A thin formed ABS cover needs solid places inside for its fixings, with nothing showing outside. One pattern is used three times on each robot, so 300 a year.

Two of them sit on the cover's flanks. The inner face there leans inward by 0.031 mm per mm of height. An upright steel bracket, 130 mm high, meets the part from the front. Its two M4 screws run level, parallel to the flank, 30 mm above and below the middle. Both lie on one vertical line, 9.2 mm from the flank at mid height. They reach 8 mm past the bracket. The frame is 18 mm from the flank at the closest point.

The third sits at the foot of the cover's back and simply rests on a plate.

The worst load on one part is 200 N downward. Screws are undone at service.

The fixing has to become one with the cover, so it is ABS too: solvent then welds the two together. At 100 robots a year a length of sawn bar is enough, 15 x 16 x 130 mm, drilled in a jig.

The bonded face is 15 x 130 mm. The 200 N load shears it with 200 / 1,950 = 0.1 MPa, so the joint is not the weak point. The 16 mm depth stays inside the 18 mm to the frame.

The strip leans with the flank while the screws keep to a vertical line. The upper hole is therefore 8.3 mm from the bonded face and the lower 10.1 mm. Both keep more than 3 mm of plastic around them.

Each is 5 mm in diameter and takes a brass M4 insert, 8 mm long, because threads in ABS would wear at service. The holes run right through, so a screw can't bottom. As the foot, the same strip goes in without inserts.

CAD program (FreeCAD, mm):

```python
"""Shell strip."""

import math
import FreeCAD as App
import Part
from FreeCAD import Vector

DECK_Z = 352  # top of the base
MODULE_Y = 244
SHELL_WALL = 3.5
SIDE_LEAN = 0.031  # the flanks lean in, mm a mm
SHELL_STRIP = (15, 16, 130)
SHELL_Z = 620
SHELL_SCREWS = (-30, 30)
SHELL_SCREW_Y = 223


def flank_y(z, wall):
    """How far the cover's inner face lies from the robot's middle, at height z above the floor."""
    return MODULE_Y - wall - SIDE_LEAN * (z - DECK_Z)


def drill(shape, plane, points, d, depth):
    """Holes from a plane, against its z."""
    down = plane.Rotation.multVec(Vector(0, 0, -1))
    holes = [Part.makeCylinder(d / 2, depth, plane.multVec(Vector(x, y, 0)), down) for x, y in points]
    return shape.cut(holes)


def strip_holes():
    """The shell strip's holes as (y, z); the strip leans with the flank that its face y = 0 is bonded to."""
    lean = App.Rotation(Vector(1, 0, 0), math.degrees(math.atan(SIDE_LEAN)))
    flank = App.Placement(Vector(0, flank_y(SHELL_Z, SHELL_WALL), 0), lean)
    points = [flank.inverse().multVec(Vector(0, SHELL_SCREW_Y, z)) for z in SHELL_SCREWS]
    return [(p.y, p.z) for p in points]


width, depth, height = SHELL_STRIP
strip = Part.makeBox(width, depth, height, Vector(-width / 2, -depth, -height / 2))
side = App.Placement(Vector(width / 2, 0, 0), App.Rotation(Vector(1, 1, 1), 120))  # x along Y, y along Z
strip = drill(strip, side, strip_holes(), 5, width)

result = strip
Part.show(result)
```
